- Guides and clamps a sliding bar that carries a cutting head on a crawler's front wall.
- Datum: the machined wall pad (x = 0), the pinion's axis (y = 0, outboard positive) and the bar's axis (z = 0).
- Pad: y = −84 to −2, z = −54 to 6. It has M6 threads at y = −73, −46 and −8 on z = −24, and one at y = −24, z = −2.
- Bar: 17.95 mm across, along y at x = 20.
- Pinion: upright at x = 34.25, 8 mm shaft, teeth 13.3 mm across within 7 mm of z = 0. Its bush needs a 14 mm seat above them.
- A key, 4.87 mm thick and centred on z = 0, lies behind the bar from y = −74 to −52. Two upright M5 screws hold it, at x = 4.5, y = −68 and −57.
- A clamp on the bar comes in to y = 22.
- Hand locking, without tools.
- Load: up to 30 N m bending the bar at the outboard end.
- Outdoors, slurry. 150 a year.

The piece is a foot, a sleeve, a pinion boss and a clamp lug at different depths. I cast it in A356 from a sand pattern, with 1.5° draft away from the wall, and machine the fits.

The sleeve guides the bar over 58 mm, so 30 N m becomes a couple of about 520 N at its ends. Its wall is 4.5 mm.

For hand locking, a 1.5 mm saw cut opens the front of the sleeve and splits a lug, which an M6 wing screw draws together. A 3 mm slot frees the upper jaw at the inboard end only, so it can spring while the outboard end stays a closed bore.

The saw is 63 mm across. It must reach 17.5 mm in from the lug's front, which leaves 28 mm across for the arbor's collar round a 16 mm bore. A 50 mm saw would leave 15 mm, and its bore alone is 13 mm. The saw's centre runs at x = 58.5 and stops at y = −36, so that its rim passes the pinion boss by 1.4 mm.

The pinion drops in from above through the 14 mm bore that later takes its bush. A flat step holds the key.

Three M6 screws hold the foot below the bar. A fourth sits behind the bar and goes in through the empty bore.

The part in FreeCAD (millimetres):

```python
"""Bar bracket, drawn in the crawler's coordinates: the brief's datum lies at x = 130, y = 72, z = 120."""

import math
import FreeCAD as App
import Part
from FreeCAD import Vector

PITCH = {3: 0.5, 4: 0.7, 5: 0.8, 6: 1, 8: 1.25, 10: 1.5}  # metric coarse threads
CLEAR = {3: 3.4, 4: 4.5, 5: 5.5, 6: 6.6}  # clearance holes, medium
DRILL_POINT = 140
EDGE = 0.5  # lead-in chamfer of shafts and bores
SLIT = 1.5
STOCK = 3
PAD_X = 130
BAR_D = 18
BAR_X = 150
BAR_Z = 120
RACK_M = 0.7
RACK_LINE = 8.3
PINION_TEETH = 17
PINION_Y = 72
PINION_X = BAR_X + RACK_LINE + RACK_M * PINION_TEETH / 2
PINION_SHAFT = 8
PINION_BORE = 14
PINION_Z0 = 113
FOOT_Y0, FOOT_Y1, FOOT_Z, FOOT_X, BRACKET_DRAFT = -9, 72, 87, 139, 1.5
SLEEVE_R, SLEEVE_Y0, SLEEVE_Y1, BOSS_R, BOSS_Z0, BOSS_Z1 = 13.5, 22, 80, 10.5, 107, 134
LUG_X, LUG_Y, LUG_R, LUG_Z0, LUG_Z1, LUG_FACE_D = 166.5, 31, 8, 108, 131, 14
SAW_D, SAW_X, SAW_Y = 63, 188.5, 36  # the slitting saw's path; its arbor's collar clears the lug
FOOT_SCREWS, SLEEVE_SCREW, SEAT_X, SEAT_D, ACCESS_D, ACCESS_X = [(-1, 96), (26, 96), (64, 96)], (48, 118), 137, 14, 11, 134
GUIDE_KEY_T = 4.87
GUIDE_KEY_Y1 = 20
GUIDE_KEY_SCREWS = (4, 15)
GUIDE_KEY_X = 134.5
GUIDE_KEY_TAP = 8.5
JAW_SLOT, JAW_X, JAW_Y, JAW_Z = 3, 135, 44, 122  # the slot that lets the clamp's jaw spring
KEY_SEAT_Z = BAR_Z - GUIDE_KEY_T / 2
X = Vector(1, 0, 0)
Y = Vector(0, 1, 0)
Z = Vector(0, 0, 1)


def tan(degrees):
    return math.tan(math.radians(degrees))


def span(x0, x1, y0, y1, z0, z1):
    return Part.makeBox(x1 - x0, y1 - y0, z1 - z0, Vector(x0, y0, z0))


def turned(points, place):
    """A turned piece from its (radius, z) points, stood at place."""
    outline = [Vector(r, 0, z) for r, z in points]
    solid = Part.Face(Part.makePolygon(outline + outline[:1])).revolve(Vector(0, 0, 0), Z, 360)
    return solid.translated(place)


def tapped(d, depth, place):
    """A blind tapped hole from z = 0 down; the core hole goes three pitches deeper."""
    core, deep = (d - PITCH[d]) / 2, depth + 3 * PITCH[d]
    return turned([(0, 0), (d / 2, 0), (d / 2, -depth), (core, -depth), (core, -deep), (0, -deep - core / tan(DRILL_POINT / 2))], place)


def seat(d, depth, place, lead=EDGE):
    """A flat-bottomed bore with its lead-in, from z = 0 down."""
    return turned([(0, 0), (d / 2 + lead, 0), (d / 2, -lead), (d / 2, -depth), (0, -depth)], place)


def rounded(y0, y1, z0, z1, x, radius):
    """The wire of a rounded rectangle that lies across X."""
    arcs = []
    for y, z, start in [(y1 - radius, z1 - radius, 0), (y0 + radius, z1 - radius, 90), (y0 + radius, z0 + radius, 180), (y1 - radius, z0 + radius, 270)]:
        angles = [math.radians(start + a) for a in (0, 45, 90)]
        arcs.append([Vector(x, y + radius * math.cos(a), z + radius * math.sin(a)) for a in angles])
    edges = []
    for arc, following in zip(arcs, arcs[1:] + arcs[:1]):
        edges.append(Part.Arc(*arc).toShape())
        edges.append(Part.LineSegment(arc[2], following[0]).toShape())
    return Part.Wire(edges)


def drafted(y0, y1, z0, z1, x, radius):
    """A cast block that stands on the bracket's back face and is drawn along X."""
    inset = (x - PAD_X) * tan(BRACKET_DRAFT)
    base = rounded(y0, y1, z0, z1, PAD_X, radius)
    top = rounded(y0 + inset, y1 - inset, z0 + inset, z1 - inset, x, radius - inset)
    return Part.makeLoft([base, top], True, True)


def nose(place, x, across, r, half):
    """A round nose of radius r at x whose flanks run back to the wall with draft, extruded half each way from the place's XY plane."""
    flank = r + (x - PAD_X) * tan(BRACKET_DRAFT)
    end = math.radians(90 - BRACKET_DRAFT)
    low = Vector(x + r * math.cos(end), across - r * math.sin(end), -half)
    high = Vector(x + r * math.cos(end), across + r * math.sin(end), -half)
    tip = Part.Arc(low, Vector(x + r, across, -half), high).toShape()
    flanks = Part.makePolygon([high, Vector(PAD_X, across + flank, -half), Vector(PAD_X, across - flank, -half), low])
    solid = Part.Face(Part.Wire([tip] + flanks.Edges)).extrude(Z * (2 * half))
    solid.Placement = place
    return solid


def saw_slit():
    """The path of the saw, round at both ends."""
    r, z = SAW_D / 2, BAR_Z - SLIT / 2
    outline = Part.Wire([
        Part.Arc(Vector(SAW_X - r, 0, z), Vector(SAW_X, -r, z), Vector(SAW_X + r, 0, z)).toShape(),
        Part.LineSegment(Vector(SAW_X + r, 0, z), Vector(SAW_X + r, SAW_Y, z)).toShape(),
        Part.Arc(Vector(SAW_X + r, SAW_Y, z), Vector(SAW_X, SAW_Y + r, z), Vector(SAW_X - r, SAW_Y, z)).toShape(),
        Part.LineSegment(Vector(SAW_X - r, SAW_Y, z), Vector(SAW_X - r, 0, z)).toShape(),
    ])
    return Part.Face(outline).extrude(Z * SLIT)


def jaw_slot():
    """The L-shaped slot behind and beside the jaw, round at its outer corner and open at both ends."""
    r = JAW_SLOT / 2
    y0, x1 = GUIDE_KEY_Y1 - JAW_SLOT, BAR_X + SLEEVE_R + JAW_SLOT
    back = Vector(JAW_X - r, JAW_Y, JAW_Z)
    side = Vector(JAW_X, JAW_Y + r, JAW_Z)
    middle = Vector(JAW_X - r * math.sqrt(0.5), JAW_Y + r * math.sqrt(0.5), JAW_Z)
    corner = Part.Arc(back, middle, side).toShape()
    sides = Part.makePolygon([
        side,
        Vector(x1, JAW_Y + r, JAW_Z),
        Vector(x1, JAW_Y - r, JAW_Z),
        Vector(JAW_X + r, JAW_Y - r, JAW_Z),
        Vector(JAW_X + r, y0, JAW_Z),
        Vector(JAW_X - r, y0, JAW_Z),
        back,
    ])
    return Part.Face(Part.Wire([corner] + sides.Edges)).extrude(Z * BAR_D)


def bracket_casting():
    upright = App.Placement(Vector(0, 0, 0), App.Rotation(X, 90))
    level = App.Placement(Vector(0, 0, BAR_Z), App.Rotation())
    foot = drafted(FOOT_Y0, FOOT_Y1, FOOT_Z, KEY_SEAT_Z + 2, FOOT_X, 5)
    sleeve = nose(upright, BAR_X, BAR_Z, SLEEVE_R, 2 * SLEEVE_Y1).common(
        drafted(SLEEVE_Y0 - 0.5, SLEEVE_Y1, BAR_Z - 2 * SLEEVE_R, BAR_Z + 2 * SLEEVE_R, BAR_X + 2 * SLEEVE_R, 2))
    lug = nose(level, LUG_X, LUG_Y, LUG_R, BAR_D).common(
        drafted(0, 2 * LUG_Y, LUG_Z0 - 1, LUG_Z1 + 2.5, LUG_X + 2 * LUG_R, 2))
    boss = nose(level, PINION_X, PINION_Y, BOSS_R, BAR_D).common(
        drafted(PINION_Y - 2 * BOSS_R, PINION_Y + 2 * BOSS_R, BOSS_Z0 - 0.5, BOSS_Z1 + STOCK, PINION_X + 2 * BOSS_R, 2))
    casting = foot
    for piece in (sleeve, lug, boss):
        casting = casting.fuse(piece).removeSplitter()
    return casting


tools = [
    span(PAD_X - 1, PAD_X + 4 * BOSS_R + 10, PINION_Y - 2 * BOSS_R, PINION_Y + 2 * BOSS_R, BOSS_Z1, BOSS_Z1 + 2 * STOCK),
    span(PAD_X - 1, FOOT_X + 1, FOOT_Y0 - 1, GUIDE_KEY_Y1 + 1, KEY_SEAT_Z, BAR_Z + 1),  # seat of the guide key
]
tools += [tapped(5, GUIDE_KEY_TAP, Vector(GUIDE_KEY_X, y, KEY_SEAT_Z)) for y in GUIDE_KEY_SCREWS]
tools += [
    Part.makeCylinder(BAR_D / 2, 4 * SLEEVE_Y1, Vector(BAR_X, -2 * SLEEVE_Y1, BAR_Z), Y),
    Part.makeCone(BAR_D / 2 + 1, BAR_D / 2 - 1, 2, Vector(BAR_X, SLEEVE_Y0 - 0.5, BAR_Z), Y),
    seat(PINION_BORE, BOSS_Z1 - PINION_Z0, Vector(PINION_X, PINION_Y, BOSS_Z1)),
    Part.makeCylinder(PINION_SHAFT / 2, 2 * BOSS_Z1, Vector(PINION_X, PINION_Y, 0)),
    Part.makeCylinder(LUG_FACE_D / 2, 2 * STOCK, Vector(LUG_X, LUG_Y, LUG_Z1)),
    Part.makeCylinder(CLEAR[6] / 2, BAR_D, Vector(LUG_X, LUG_Y, BAR_Z)),
    Part.makeCylinder(6 / 2, 2 * BAR_Z, Vector(LUG_X, LUG_Y, 0)),
    saw_slit(),
    jaw_slot(),
]
tools += [Part.makeCylinder(CLEAR[6] / 2, FOOT_X - PAD_X, Vector(PAD_X, y, z), X) for y, z in FOOT_SCREWS + [SLEEVE_SCREW]]
tools += [Part.makeCylinder(SEAT_D / 2, STOCK, Vector(SEAT_X, y, z), X) for y, z in FOOT_SCREWS]
access = Vector(ACCESS_X, *SLEEVE_SCREW)
# the screw's way in also frees the jaw; turned so that the cylinder's seam falls into the jaw's slot
tools.append(Part.makeCylinder(ACCESS_D / 2, 2 * BAR_D, access, X).rotated(access, X, 35))

bracket = bracket_casting()
for tool in tools:
    bracket = bracket.cut(tool)

result = bracket
Part.show(result)
```
